A child turns this knob with finger and thumb to fan out the barrels of a toy dart launcher.
- It turns through 85° against a friction of 0.06 N·m, and should need no more than 4 N at its rim.
- Crank: a 5.4 mm square comes up in the centre, from z 77.7 to 81 (heights from the wrist axis, mm).
- A small cap closes the top. Its 5.4 mm round boss comes down in the centre to z 82.6, and a screw from below pulls crank, knob and cap together.
- Deck beneath: a round platform, 28 across, top at z 77.6. Two lugs stand on it, opposite each other, 11 from the axis, each 4 long, 3.6 wide and 3 high. They must stop the knob at both ends of its turn. Seen from above with the barrels parallel, the crank's square stands 65° clockwise from the line through the lugs; from there the knob turns 61° clockwise and 24° anticlockwise.
- An air tube passes nearby: stay within 42 mm diameter.
- Visible, handled constantly; 50,000 a year.

At 40 mm across, 0.06 N·m takes 3 N at the rim, which two small fingers manage, and the air tube still has room. Thirty-two flutes round the edge, 0.8 to 0.9 mm deep, keep the fingers from slipping.

A solid knob of this height would sink badly as it cools, so it is a hollow cap in ABS with a 1.6 mm roof, moulded along its axis. In the centre a hub holds the 5.5 mm square socket for the crank and, above it, a round well for the cap's boss. Between the two remains a 1.6 mm floor, which the screw clamps.

The deck's lugs stand inside the hollow. Two pairs of ribs run from hub to rim and meet them at the ends of the 85 degrees. Both lugs stop the knob at once, so a child who forces it loads the knob evenly and doesn't strain the crank.

The ribs are 1 mm thick where they join the 1.6 mm roof. That is 0.6 of the roof, the most that they should have there; at 2.2 mm they would sink four streaks into the visible top. To keep such thin ribs strong when forced, a curved web joins the backs of each two that have no lug between them. It is 1 mm thick too, as deep as the ribs and 11 mm from the axis, right behind the place where the lug presses.

The model, in build123d:

```python
"""Dial."""

import math
from build123d import *

WALL = 1.6
DRAFT = 1
FINE = 0.6
CLEAR_D = 2.9
WELL_D = 5.5
DIAL_D = 40
DIAL_Z = (77.7, 86.3, 88.6)
FLUTES = 32
CRANK_ANGLE = -65
CRANK_Z = (68, 69.6, 81)
SQUARE = 5.4
DIAL_RANGE = (-61, 24)
DIAL_STOP_W = 3.6
PLAN = Plane.XY


def polar(r, angle, u=0, v=0):
    return u + r * math.cos(math.radians(angle)), v + r * math.sin(math.radians(angle))


def closed(turns):
    """A sketch round turns that straight lines join: each is one point, or the three points of an arc."""
    edges = []
    for before, here in zip(turns[-1:] + turns, turns):
        edges += [Edge.make_line(before[-1], here[0])] + ([Edge.make_three_point_arc(*here)] if len(here) == 3 else [])
    return Sketch([Face(Wire(edges))])


def several(sketches):
    """Sketches that lie apart, as one."""
    return Sketch([face for sketch in sketches for face in sketch.faces()])


def corners_of(corners, r=0):
    """Corners as (point, radius), anticlockwise."""
    points = [(Vector(c[0], c[1]), c[2] if len(c) > 2 else r) for c in corners]
    area = sum(a.cross(b).Z for (a, _), (b, _) in zip(points, points[1:] + points[:1]))
    return points if area > 0 else points[::-1]


def outline(corners, r=0, inset=0):
    """A closed outline through corners (u, v) or (u, v, radius), moved inward by inset."""
    points, turns = corners_of(corners, r), []
    for k, (point, radius) in enumerate(points):
        into, out = (point - points[k - 1][0]).normalized(), (points[(k + 1) % len(points)][0] - point).normalized()
        turn = math.atan2(into.cross(out).Z, into.dot(out))
        inward = Vector(0, 0, 1).cross(into + out).normalized()
        point = point + inward * (inset / math.cos(turn / 2))
        radius = max(radius - math.copysign(1, turn) * inset, 0) if radius else 0
        reach, bulge = radius * math.tan(abs(turn) / 2), radius * (1 / math.cos(turn / 2) - 1)
        turns.append((point - into * reach, point + inward * math.copysign(bulge, turn), point + out * reach) if radius > 0.35 else (point,))
    return closed(turns)


def rect(u0, u1, v0, v1, r=0):
    return outline([(u0, v0), (u1, v0), (u1, v1), (u0, v1)], r)


def discs(places, d):
    with BuildSketch() as sketch:
        with Locations([tuple(p[:2]) for p in places]):
            Circle(d / 2)
    return sketch.sketch


def disc(u, v, d):
    return discs([(u, v)], d)


def sector(r0, r1, start, end, u=0, v=0):
    with BuildSketch() as sketch:
        with BuildLine():
            inner, outer = (CenterArc((u, v), r, start, end - start) for r in (r0, r1))
            Line(inner @ 0, outer @ 0)
            Line(inner @ 1, outer @ 1)
        make_face()
    return sketch.sketch


def block(plane, sketch, start, end, draft=DRAFT):
    """The sketch extruded from one level of its plane to another, narrowing by the draft."""
    base, way = plane.offset(start), plane.z_dir * math.copysign(1, end - start)
    solids = [extrude(base * face, abs(end - start), dir=way, mode=Mode.PRIVATE).solid() for face in sketch.faces()]
    walls = lambda solid: [f for f in solid.faces() if abs(f.normal_at().dot(way)) < 1e-6]
    return [s.draft(walls(s), Plane(base.origin, z_dir=way), draft) for s in solids] if draft else solids


def pocket(plane, sketch, start, end, draft=DRAFT):
    add(block(plane, sketch, start, end, draft), mode=Mode.SUBTRACT)


def turned(plane, profile):
    """A profile of (radius, level) corners, revolved about the plane's normal."""
    half = Plane(plane.origin, x_dir=plane.x_dir, z_dir=-plane.y_dir)
    revolve(half * outline(profile), Axis(plane.origin, plane.z_dir))


def screw_wells(plane, places, mouth, seat, through):
    pocket(plane, discs(places, WELL_D + 0.02 * abs(seat - mouth)), mouth, seat, FINE)
    pocket(plane, discs(places, CLEAR_D), seat, through, FINE)


low, rim, top = DIAL_Z
with BuildPart() as dial:
    turned(PLAN, [(0, top), (15, top, 3), (DIAL_D / 2 - 0.2, rim, 1), (DIAL_D / 2, low), (0, low)])
    with BuildPart(mode=Mode.SUBTRACT):
        turned(PLAN, [(DIAL_D / 2 - 2.4, low), (DIAL_D / 2 - 2.6, rim - 0.8), (14.6, top - WALL), (6, top - WALL), (5.8, low)])
        # Two pairs of ribs meet the stops on the deck; they are thin, so that the roof doesn't sink over them
        for hand, end in zip((1, -1), DIAL_RANGE):
            rib = rect(3, DIAL_D / 2, hand * (DIAL_STOP_W / 2 - 0.1), hand * (DIAL_STOP_W / 2 + 0.9))
            pocket(PLAN, several(Rot(0, 0, turn - end - CRANK_ANGLE) * rib for turn in (0, 180)), top, low, FINE)
        # A curved web backs each two ribs that have no stop between them; its ends lie within the ribs
        web = sector(10.5, 11.5, 11 - DIAL_RANGE[0], 169 - DIAL_RANGE[1])
        pocket(PLAN, several(Rot(0, 0, turn - CRANK_ANGLE) * web for turn in (0, 180)), top, low, FINE)
    pocket(PLAN, discs([polar(DIAL_D / 2 + 0.3, 360 * k / FLUTES) for k in range(FLUTES)], 2.7), top, low)
    pocket(PLAN, disc(0, 0, 28) - disc(0, 0, 26), top, top - 0.4, 10)
    half = SQUARE / 2 + 0.05
    pocket(PLAN, rect(-half, half, -half, half), low, CRANK_Z[2], FINE)
    screw_wells(PLAN, [(0, 0)], top, CRANK_Z[2] + WALL, CRANK_Z[2])

result = dial.part
```
